Please design the greased housing for the bevel drive that slews our robot. It hangs under the base's deck. Measure down from the deck's underside and out from the slewing axis.

- Deck: a 157.9 mm spigot, 4 long; six M8 threads at 95 mm radius, at ±20°, ±70° and ±120° from the side opposite the motor. Twelve M12 screw heads on a 232 mm circle hang 12 down.
- Motor: 13.2 kg, axis 78 down, face 96 out, 110 mm pilot, four M8 on 145.
- Pinion: 54 mm across, reaching in to 56 from the axis.
- Wheel: 146 mm across, lowest point 61 down.
- A fixed cable tube on the axis is gripped on 71 mm, from 70.5 to 82 down.
- Old grease leaves radially by an M10 pipe 61 down, 40° clockwise (from above) from the side opposite the motor.

The floor plate is 154 down. Motor torque peaks at 31 N m. 400 a year.

The housing must hold pinion and wheel in mesh, carry the motor and keep grease in. I make it one A356 sand casting, so that the deck seat, the motor pilot and the tube's seat belong to one piece; at 400 a year a pattern pays.

It is a pot with 8 to 9 mm side walls and a 152 mm room, 3 mm clear of the wheel. The pinion hangs lower than the pot's floor, so a round sump runs under it: 58 mm inside, 2 mm clear of the teeth, with a 15 mm wall that feeds the floor as the casting freezes. The flange is 210 mm across and stays inside the M12 heads. It is cut flat at the motor's face.

A 158 mm seat centres it on the deck, and an O-ring groove outside that seals the joint. The motor's flange is 130 mm square with four M8 threads. A 71 mm bore grips the tube, with a faced recess above for a retaining ring.

The model, in build123d:

```python
"""J1 gear housing. Z is the height above the floor, with the deck's underside at 160 and the slewing axis at X = Y = 0; the motor is toward -X."""

from dataclasses import dataclass, field, replace
from math import cos, radians, sin, tan
from build123d import *

ACROSS = {"X": ((1, 0, 0), (0, 1, 0), (0, 0, 1)), "Y": ((0, 1, 0), (1, 0, 0), (0, 0, 1)), "Z": ((0, 0, 1), (1, 0, 0), (0, 1, 0))}
PITCH = {3: 0.5, 4: 0.7, 5: 0.8, 6: 1, 8: 1.25, 10: 1.5, 12: 1.75}
CLEARANCE = {3: 3.4, 4: 4.5, 5: 5.5, 6: 6.6, 8: 9, 10: 11, 12: 13.5}


@dataclass(frozen=True)
class Holes:
    """Like holes in the face that looks toward `out` at height `at` of `frame`. A sink without a depth is a countersink."""
    out: str
    at: float
    points: tuple
    d: float
    depth: float
    thread: float = 0
    thread_depth: float = 0
    sink: float = 0
    sink_depth: float = 0
    reamed: bool = False
    frame: Location = field(default_factory=Location)


@dataclass(frozen=True)
class Seat:
    """A bored seat with a flat floor and a lead-in. `cored` is the hole that is there before it."""
    out: str
    at: float
    d: float
    depth: float
    cored: float = 0
    centre: tuple = (0, 0)
    lead: float = 0.8


@dataclass(frozen=True)
class Motor:
    """An AC servo: its flange face at z = 0, its shaft along +Z, its power and encoder sockets on +X at (back, across, thread)."""
    square: float
    flat: float
    length: float
    flange: float
    pilot: float
    circle: float
    screw: int
    shaft: float
    shaft_length: float
    key: float
    sockets: tuple
    grams: int


def polar(radius, angle, centre=(0, 0)):
    return centre[0] + radius * cos(radians(angle)), centre[1] + radius * sin(radians(angle))


def ring(diameter, count, first=0, centre=(0, 0)):
    return tuple(polar(diameter / 2, first + 360 * k / count, centre) for k in range(count))


def oblong(u0, u1, v0, v1, radius=0):
    return [(u0, v0, radius), (u1, v0, radius), (u1, v1, radius), (u0, v1, radius)]


def tapped(out, at, points, size, depth, **more):
    return Holes(out, at, tuple(points), round(size - PITCH[size] + 0.01, 1), depth + 3 * PITCH[size], size, depth, **more)


def grease_port(out, at, points, depth, **more):
    return Holes(out, at, tuple(points), 8.5, depth, 10, 12, **more)


CORD, GROOVE_WIDTH, GROOVE_DEPTH = 2, 2.7, 1.6  # O-rings
ELBOW_MOTOR = Motor(130, 72, 232, 12, 110, 145, 8, 22, 40, 6, ((172, 17, 23), (202, -17, 17)), 13200)
BASE_MOTOR = replace(ELBOW_MOTOR, shaft_length=28, sockets=())  # with a short shaft, and a terminal box with power socket and encoder lead
DECK_UNDER = 160
J1_MOTOR_Z, J1_MOTOR_FACE, J1_SKEW = 82, 96, 10
BASE_SPIGOT = 158
HOUSING_ANGLES, HOUSING_BOLT_R = (20, 70, 120, -120, -70, -20), 95
DRAIN = Rot(0, 0, -30)
DRAIN_Z = 99
DRAIN_R = (85, 202)
POT_R, POT_ROOM, POT_UNDER, POT_FLOOR, POT_FLANGE_R, POT_FLANGE_Z = 85, 76, 78, 91, 105, 148
SUMP_R = 44  # its wall feeds the floor from the motor's flange as the casting freezes
POT_HOLES = Holes("-Z", POT_FLANGE_Z - 1, tuple(polar(HOUSING_BOLT_R, a) for a in HOUSING_ANGLES), CLEARANCE[8], 14, sink=15, sink_depth=1)
POT_SEAT = Seat("+Z", DECK_UNDER, BASE_SPIGOT, 5, 2 * POT_ROOM)
POT_CLIP_FACE = Seat("+Z", POT_FLOOR, 84, 1.5, 64, lead=0)
TUBE_GRIP = POT_FLOOR - POT_CLIP_FACE.depth - POT_UNDER
POT_TUBE_SEAT = Seat("+Z", POT_UNDER + TUBE_GRIP, 71, TUBE_GRIP + 4, 64)
POT_PILOT = Seat("-X", -J1_MOTOR_FACE, BASE_MOTOR.pilot, 4, 58, (0, J1_MOTOR_Z))
POT_MOTOR_TAPS = tapped("-X", -J1_MOTOR_FACE, ring(BASE_MOTOR.circle, 4, 45, (0, J1_MOTOR_Z)), 8, 21)
POT_GREASE = grease_port("+X", DRAIN_R[0], [(0, DRAIN_Z)], 16, frame=Rot(0, 0, -J1_SKEW) * DRAIN)
O_RINGS = {"J1 case O-ring": 286, "J1 carrier O-ring": 200, "J2 case O-ring": 243, "J2 carrier O-ring": 200, "J3 case O-ring": 188, "J3 carrier O-ring": 140,
           "J4 case O-ring": 142, "Wrist carrier O-ring": 80, "J2 motor O-ring": 116, "Main motor O-ring": 112, "Wrist motor O-ring": 82,
           "J1 carrier outer O-ring": 248, "J1 housing O-ring": 170, "Carrier centre O-ring": 40, "Bearing plate O-ring": 100, "Wrist case O-ring": 106}


def point(axis, at, u=0, v=0):
    along, first, second = map(Vector, ACROSS[axis[-1]])
    return along * at + first * u + second * v


def spot(out, at=0, u=0, v=0, turn=0):
    """A place whose Z looks toward `out`."""
    way = point(out, -1 if out[0] == "-" else 1)
    return Plane(point(out, at, u, v), x_dir=ACROSS[out[-1]][1], z_dir=way).location * Rot(0, 0, turn)


def outline(corners):
    """A sketch through corners (u, v) or (u, v, radius)."""
    if sum(a[0] * b[1] - a[1] * b[0] for a, b in zip(corners, [*corners[1:], corners[0]])) < 0:
        corners = corners[::-1]
    face = Face(Wire.make_polygon([corner[:2] for corner in corners]))
    for u, v, *radius in corners:
        if radius and radius[0]:
            face = face.fillet_2d(radius[0], [face.vertices().sort_by_distance((u, v, 0))[0]])
    return face if face.normal_at().Z > 0 else -face


def prism(axis, start, end, corners, draft=0, edge=0, foot=0, mode=Mode.ADD):
    """Extrudes an outline along an axis; `edge` rounds its far end and `foot` its near one."""
    place = spot(("+" if end > start else "-") + axis, start)
    flip = Plane(place).y_dir.dot(point(axis, 0, 0, 1))
    with BuildPart(mode=Mode.PRIVATE) as block:
        extrude(outline([(u, v * flip, *rest) for u, v, *rest in corners]), abs(end - start), taper=draft)
        for radius, which in ((edge, -1), (foot, 0)):
            if radius:
                fillet(block.faces().sort_by(Axis.Z)[which].edges(), radius)
    add(place * block.part, mode=mode)


def spun(axis, profile, centre=(0, 0), mode=Mode.ADD):
    """Revolves a profile of (radius, height) or (radius, height, corner) about an axis."""
    with BuildPart(mode=Mode.PRIVATE) as round_part:
        revolve(Plane.XZ * outline(profile), Axis.Z)
    add(spot("+" + axis, 0, *centre, turn=7) * round_part.part, mode=mode)


def rod(axis, start, end, d, centre=(0, 0), bore=0, mode=Mode.ADD):
    spun(axis, [(bore / 2, start), (d / 2, start), (d / 2, end), (bore / 2, end)], centre, mode)


def mouths(holes):
    return [holes.frame * spot(holes.out, holes.at, *at) for at in holes.points]


def drill(*groups):
    """Cuts holes with their threads, sinks and drill points."""
    cuts = []
    for holes in groups:
        r, mouth = holes.d / 2, max(holes.thread, holes.d) / 2
        if holes.sink_depth:
            wall = [(holes.sink / 2, 2), (holes.sink / 2, -holes.sink_depth), (mouth, -holes.sink_depth)]
        elif holes.sink:
            wall = [(holes.sink / 2, 1), (holes.sink / 2, 0), (mouth, mouth - holes.sink / 2)]
        else:
            wall = [(mouth, 0.5)]
        if holes.thread:
            wall += [(mouth, -holes.thread_depth), (r, -holes.thread_depth)]
        wall.append((r, -holes.depth))
        tip = -holes.depth - r / tan(radians(59))
        with BuildPart(mode=Mode.PRIVATE) as tool:
            spun("Z", [(0, wall[0][1]), *wall, (0, tip)])
        cuts += [place * tool.part for place in mouths(holes)]
    add(cuts, clean=False, mode=Mode.SUBTRACT)


def bore(*seats):
    """Cuts seats, each with its lead-in."""
    cuts = []
    for seat in seats:
        r = seat.d / 2
        mouth = [(r + seat.lead + 0.5, 0.5), (r, -seat.lead)] if seat.lead else [(r, 0.5)]
        with BuildPart(mode=Mode.PRIVATE) as tool:
            spun("Z", [(0, 0.5), *mouth, (r, -seat.depth), (0, -seat.depth)])
        cuts.append(spot(seat.out, seat.at, *seat.centre) * tool.part)
    add(cuts, clean=False, mode=Mode.SUBTRACT)


def ring_groove(inner, z, way, axis="Z"):
    """The groove of an O-ring in the face at z, whose metal lies toward `way`."""
    rod(axis, z, z + way * GROOVE_DEPTH, inner + CORD + GROOVE_WIDTH, bore=inner + CORD - GROOVE_WIDTH, mode=Mode.SUBTRACT)


def gear_housing_outside(stock=0):
    half = BASE_MOTOR.square / 2
    with BuildPart() as pot:
        spun("Z", [(0, POT_UNDER - stock), (38.5, POT_UNDER - stock), (39, POT_UNDER + 0.5), (POT_R - 1.3, POT_UNDER + 0.5, 10), (POT_R, POT_FLANGE_Z - 1, 2),
                   (POT_FLANGE_R - 0.4, POT_FLANGE_Z - 1, 1), (POT_FLANGE_R, DECK_UNDER + stock), (0, DECK_UNDER + stock)])
        prism("X", -J1_MOTOR_FACE - stock, -120, oblong(-80, 80, 100, 200), mode=Mode.SUBTRACT)
        prism("X", -J1_MOTOR_FACE - stock, 18 - J1_MOTOR_FACE, oblong(-half, half, J1_MOTOR_Z - half, J1_MOTOR_Z + half + 0.5, 10))
        spun("X", [(0, -80), (SUMP_R, -80), (SUMP_R, -46, 8), (0, -45)], (0, J1_MOTOR_Z))  # sump under the pinion
    return pot.part


def gear_housing_rooms():
    with BuildPart() as rooms:
        spun("Z", [(0, 60), (POT_TUBE_SEAT.cored / 2, 60), (POT_TUBE_SEAT.cored / 2, POT_FLOOR), (POT_ROOM, POT_FLOOR, 5), (POT_ROOM, 175), (0, 175)])
        spun("X", [(0, -110), (POT_PILOT.cored / 2, -110), (POT_PILOT.cored / 2, -53, 3), (0, -53)], (0, J1_MOTOR_Z))
    return rooms.part


with BuildPart() as pot:
    add(gear_housing_outside())
    add(gear_housing_rooms(), mode=Mode.SUBTRACT)
    ring_groove(O_RINGS["J1 housing O-ring"], DECK_UNDER, -1)
    bore(POT_SEAT, POT_CLIP_FACE, POT_TUBE_SEAT, POT_PILOT)
    drill(POT_HOLES, POT_MOTOR_TAPS, POT_GREASE)

result = pot.part
```
